A robot lowers its gripper onto steel frames, and two of these guide each frame into place and then hold it sideways.
- Each stands in a 60 mm square tube with 2.5 mm walls, in a 10 mm reamed hole that goes through both walls. Paint makes the tube's height vary by a few tenths.
- The frame's rim is 2 mm thick and lies on the tube. It has a hole, or a slot, made to locate on 16 mm.
- Frames may lie up to 4 mm out of place when the gripper comes down.
- The frame pushes sideways with up to 1030 N.
- It meets a bare steel edge on every cycle, and must be replaceable on site without welding or play along its axis.
- Two a gripper, 3,000 a year.

Rubbing against steel edges calls for a hard skin, and sideways knocks for a tough core, so the pin is turned from 16MnCr5 and case-hardened.

The head is 16 mm in diameter and 18 mm high. Its lowest 6 mm are cylindrical and hold the rim. Above that a cone runs to a 6 mm tip over 12 mm, so it catches a hole up to 5 mm out of place. Even if the push came at the top of the cylinder, 7.2 mm above the middle of the tube's wall, it would bend the 10 mm shank at 1030 × 7.2 / 98 = 76 MPa.

The shank is ground to 9.98 mm and slides through both walls of the tube. The head's underside rests on the top, and a circlip in a 9.6 mm groove holds from below. The groove begins 61.2 mm down, which leaves about 1 mm for a shim chosen to suit the painted tube. Pulling the circlip frees the pin.

The part in FreeCAD (millimetres):

```python
"""Locating pin, drawn nose up, with z = 0 on the tube's face under its head. Over a frame the gripper holds it nose down."""

import FreeCAD as App
import Part
from FreeCAD import Vector

EDGE = 0.5  # chamfer on turned edges
SLIP = -0.04
SHIM = 1  # nominal thickness
BEAM = 60
LOCATOR_GRIP = BEAM + SHIM  # the shim between tube and circlip is chosen to suit the painted tube
# Steps (diameter, from, to) along Z.
LOCATOR, LOCATOR_NOSE = [(10 + SLIP / 2, -LOCATOR_GRIP - 3, 0), (16, 0, 18)], (6, 12)
LOCATOR_GROOVE = (9.6, -LOCATOR_GRIP - 1.3, -LOCATOR_GRIP - 0.2)  # DIN 471


def spun(points):
    """Revolves an outline of (radius, height) about Z."""
    corners = [Vector(r, 0, z) for r, z in points]
    face = Part.Face(Part.makePolygon(corners + corners[:1]))
    return face.revolve(Vector(0, 0, 0), Vector(0, 0, 1), 360)


def locator_contour():
    """(radius, height) along the pin, with every standing corner chamfered."""
    (shank, bottom, shoulder), (head, _, top) = LOCATOR
    tip, length = LOCATOR_NOSE
    return [
        (shank / 2 - EDGE, bottom),
        (shank / 2, bottom + EDGE),
        (shank / 2, shoulder),
        (head / 2 - EDGE, shoulder),
        (head / 2, shoulder + EDGE),
        (head / 2, top - length),
        (tip / 2, top),
    ]


outside = locator_contour()
piece = spun(outside + [(0, outside[-1][1]), (0, outside[0][1])])

d, z0, z1 = LOCATOR_GROOVE
groove = spun([(d / 2, z0), (d, z0), (d, z1), (d / 2, z1)])

result = piece.cut(groove)
Part.show(result)
```
